When a finger curls, the actuator on its back has to creep forward over the hand without wandering sideways. A guide behind the knuckle keeps it in line.

- Guided piece: a satin tape under the actuator, 10 mm wide and 0.3 mm thick, lying on the glove.
- Height: the actuator's underside is 0.8 mm above the glove and must not rub hard on the guide.
- Position, measured back from the finger's root: the knuckle takes the first 7 mm. The tape is free to slide from 30.1 mm forward, and it moves forward by 16.8 mm.
- Load: the actuator's own weight, 0.4 N, and light knocks. Under pressure it presses itself onto the hand.
- The glove stretches and is bent all day.
- Quantity: 50 a year.

Only 0.8 mm of height is free and the sliding tape takes 0.3, so the guide has to be a thin cloth loop. I use satin tape 0.3 mm thick, which slides well on satin. It leaves 0.1 mm above the sliding tape and 0.1 mm below the actuator.

Along the hand, the travel leaves 30.1 - 16.8 - 7 = 6.3 mm, so the loop is 6 mm wide and sits right behind the knuckle.

Across, it spans 18 mm. Each end has a flat foot of nearly 3 mm to sew down, then a short 30 degree step up to the bridge. The level part of the bridge is 10.3 mm, so the 10 mm tape is guided closely and doesn't wedge under the steps.

CAD program (FreeCAD, mm):

```python
"""Hand keeper. A belt loop on the glove, behind the knuckle.
z runs toward the fingertip from the loop's rear edge, which lies 13 mm behind the finger's root.
y runs toward the back of the hand from the finger's middle, so the glove's face is at y = 6.5."""

import math
import FreeCAD as App
import Part
from FreeCAD import Vector

CLOTH = 1
FINGER_T = 11
SKIN = FINGER_T / 2 + CLOTH  # from a digit's middle to the cloth's outside
TAPE_T = 0.3
TAPE_R = 0.5
RUNNER_W = 10
RUNNER_PLAY = 0.1
RAMP = 30
KEEPER_W, KEEPER_SPAN = 6, 18  # the loop's size along the hand and across it; the runner is the sliding tape


def folded(corners, radius=TAPE_R):
    """The section of a thin cloth whose middle runs through these corners."""
    up = Vector(0, 0, 1)
    middle_r = radius + TAPE_T / 2
    points = [Vector(x, y, 0) for x, y in corners]
    edges = []
    first = last = None
    # Out along the right side of the middle, and back along the other
    for path in (points, points[::-1]):
        ways = [(b - a).normalize() for a, b in zip(path, path[1:])]
        begin = path[0] + ways[0].cross(up) * (TAPE_T / 2)
        if last is None:
            first = begin
        else:
            edges.append(Part.LineSegment(last, begin).toShape())
        last = begin
        for corner, u, v in zip(path[1:-1], ways, ways[1:]):
            turn = 1 if u.cross(v).z > 0 else -1
            setback = middle_r * math.tan(u.getAngle(v) / 2)
            side_u, side_v = u.cross(up), v.cross(up)
            side_m = (side_u + side_v).normalize()
            center = corner - u * setback - side_u * (turn * middle_r)
            arc_start = corner - u * setback + side_u * (TAPE_T / 2)
            arc_middle = center + side_m * (turn * middle_r + TAPE_T / 2)
            arc_end = corner + v * setback + side_v * (TAPE_T / 2)
            edges.append(Part.LineSegment(last, arc_start).toShape())
            edges.append(Part.Arc(arc_start, arc_middle, arc_end).toShape())
            last = arc_end
        end = path[-1] + ways[-1].cross(up) * (TAPE_T / 2)
        edges.append(Part.LineSegment(last, end).toShape())
        last = end
    edges.append(Part.LineSegment(last, first).toShape())
    return Part.Face(Part.Wire(edges))


def bridge_corners(start, stop, foot, y_feet, y_span):
    """The middle of a tape that is sewn down on a foot at each end, and stands off between them."""
    ramp = abs(y_span - y_feet) / math.tan(math.radians(RAMP))
    return [(start, y_feet), (start + foot, y_feet), (start + foot + ramp, y_span), (stop - foot - ramp, y_span), (stop - foot, y_feet), (stop, y_feet)]


def hand_keeper_corners():
    return bridge_corners(-KEEPER_SPAN / 2, KEEPER_SPAN / 2, (KEEPER_SPAN - RUNNER_W) / 2 - 1, SKIN + TAPE_T / 2, SKIN + 1.5 * TAPE_T + RUNNER_PLAY)


keeper = folded(hand_keeper_corners()).extrude(Vector(0, 0, KEEPER_W))

result = keeper
Part.show(result)
```
